When our cargo drone is packed, each long arm folds alongside the body and needs a holder. Design the one for the left side.

It bolts to the flat outer face of a beam 60 mm high, on four M4 threads at ±15.5 mm along and ±19 mm up. Take the middle of that pattern as datum. The folded arm, a 45 mm tube, passes 138 mm out and 125 mm up. Going rearward it rises 17° and leans inward 4°. It swings in from outside, so the holder opens outward, 7° above level.

A rubber liner, already settled, grips the tube. It is 52 mm across and 20 mm long, with a mouth 49.2 mm wide that reaches 17 mm from the tube's axis.

The same piece also serves upside down at the front, where the arm's weight pulls out of the mouth with 9 N, or about 26 N on a rough track. Rain and sun; 120 a year.

The clip sits at a compound angle to the foot, and 120 a year don't pay for a mould with that in it. I print it in black PA12 powder, where the angles cost nothing.

The foot is a plate of 42 x 60 mm, 6 mm thick, with four 4.5 mm holes. It is symmetrical, so it fits the same threads upside down.

From there a web 20 mm deep reaches up and out to the clip. The loads are small and a solid web would be dead weight, so five rows of two pockets are sunk 8 mm into each face. They leave a 4 mm skin between ribs.

The clip is bored 52 mm for the liner, with 7 mm of wall behind it. Its mouth is 49.2 mm wide, 1.4 mm a side narrower than the bore. That step alone won't keep soft rubber from coming out with the tube, and the bore is open at both ends, so the liner is glued in. Beyond the liner the mouth flares to guide the arm in.

The model, in CadQuery:

```python
"""Left horn."""

import cadquery as cq

ARM_Z = 610
SIDE_ROTOR = (1075, 558)
SIDE_YAW = 21
SIDE_PIN = -845
HINGE_ROLL = 18.5
SIDE_FOLD = 114
FRAME_H = 60
FLOOR_Z, DECK_Z = ARM_Z - FRAME_H / 2, ARM_Z + FRAME_H / 2
BEAM_OUT = 180
PIN_Y = 43
HORN_Y, HORN_T, CLIP_BORE, CLIP_D = 132, 20, 52, 66
HORN_MOUTH = 49.2
LINER_REACH = 17
HORN_SCREWS = [(y, ARM_Z + z) for y in (-15.5, 15.5) for z in (-19, 19)]
CLEAR = {3: 3.4, 4: 4.5, 5: 5.5, 6: 6.6, 8: 9}
FAR = 70


def point(frame, *xyz):
    return cq.Vector(*(frame * cq.Location(cq.Vector(*xyz))).toTuple()[0])


def clip_frame():
    """Where the folded front left tube crosses the rear left horn: z along the tube, x out of the clip's mouth."""
    arm = cq.Location((SIDE_ROTOR[0], -SIDE_ROTOR[1], ARM_Z), (0, 0, 1), -SIDE_YAW)
    hinge = arm * cq.Location((SIDE_PIN, 0, 0), (1, 0, 0), HINGE_ROLL)
    folded = hinge * cq.Location((0, PIN_Y, 0), (0, 0, 1), SIDE_FOLD) * cq.Location((0, -PIN_Y, 0))
    position = point(folded, 0, 0, 0)
    along = point(folded, 1, 0, 0) - position
    out = point(folded, 0, -1, 0) - position
    return cq.Plane(position + along * ((HORN_Y - position.y) / along.y), out, along)


def mouth(width, straight, lead, flare):
    """The opening of a clip toward +x: straight sides, then a lead-in."""
    side = [(0, width / 2), (straight, width / 2), (straight + lead, width / 2 + flare), (FAR, width / 2 + flare)]
    return side + [(x, -y) for x, y in reversed(side)]


def make_left_horn():
    """The rear left horn; upside down it is the front left one.
    Drawn in its place on the aircraft: the brief's datum is at (180, 132, 610), x points outward, y rearward and z up."""
    clip, foot = clip_frame(), BEAM_OUT + 6
    cx, cz = clip.origin.x, clip.origin.z
    low, high = cq.Vector(foot, FLOOR_Z), cq.Vector(foot, DECK_Z)
    low_end, high_end = cq.Vector(cx - 8, cz - 44), cq.Vector(cx - 26, cz + 12)

    def web(t, s):
        spot = (low + (low_end - low) * t) * (1 - s) + (high + (high_end - high) * t) * s
        return spot.x, spot.y

    horn = (
        cq.Workplane("XZ", origin=(0, HORN_Y, 0))
        .polyline([web(0, 0), web(1, 0), (cx + 6, cz - 28), (cx, cz), web(1, 1), web(0, 1)])
        .close()
        .extrude(HORN_T / 2, both=True)
    )

    for y in (HORN_Y - 2, HORN_Y + HORN_T / 2):
        pockets = cq.Workplane("XZ", origin=(0, y, 0))
        for k in range(5):
            t0, t1 = 0.05 + 0.175 * k, 0.2 + 0.175 * k
            for s0, s1 in ((0.1, 0.47), (0.53, 0.9)):
                pockets = pockets.polyline([web(t0, s0), web(t1, s0), web(t1, s1), web(t0, s1)]).close()
        horn = horn.cut(pockets.extrude(HORN_T / 2 - 2))

    flange = (
        cq.Workplane("YZ", origin=(BEAM_OUT, HORN_Y, 0))
        .moveTo(0, ARM_Z)
        .rect(42, FRAME_H)
        .extrude(foot - BEAM_OUT)
        .edges("|X")
        .fillet(4)
        .faces(">X")
        .workplane(origin=(foot, HORN_Y, 0))
        .pushPoints(HORN_SCREWS)
        .hole(CLEAR[4])
    )

    clip_outline = (
        cq.Sketch()
        .push([((20 - CLIP_D / 2) / 2, 0)])
        .rect(20 + CLIP_D / 2, CLIP_D)
        .reset()
        .vertices("<X")
        .fillet(30)
        .reset()
        .vertices(">X")
        .fillet(5)
        .reset()
    )
    clip_body = cq.Workplane(clip).placeSketch(clip_outline).extrude(HORN_T / 2, both=True)
    bore = cq.Workplane(clip).circle(CLIP_BORE / 2).extrude(30, both=True)
    opening = cq.Workplane(clip).polyline(mouth(HORN_MOUTH, LINER_REACH, 7, 4.5)).close().extrude(30, both=True)

    return horn.union(flange).union(clip_body).cut(bore).cut(opening)


result = make_left_horn()
```
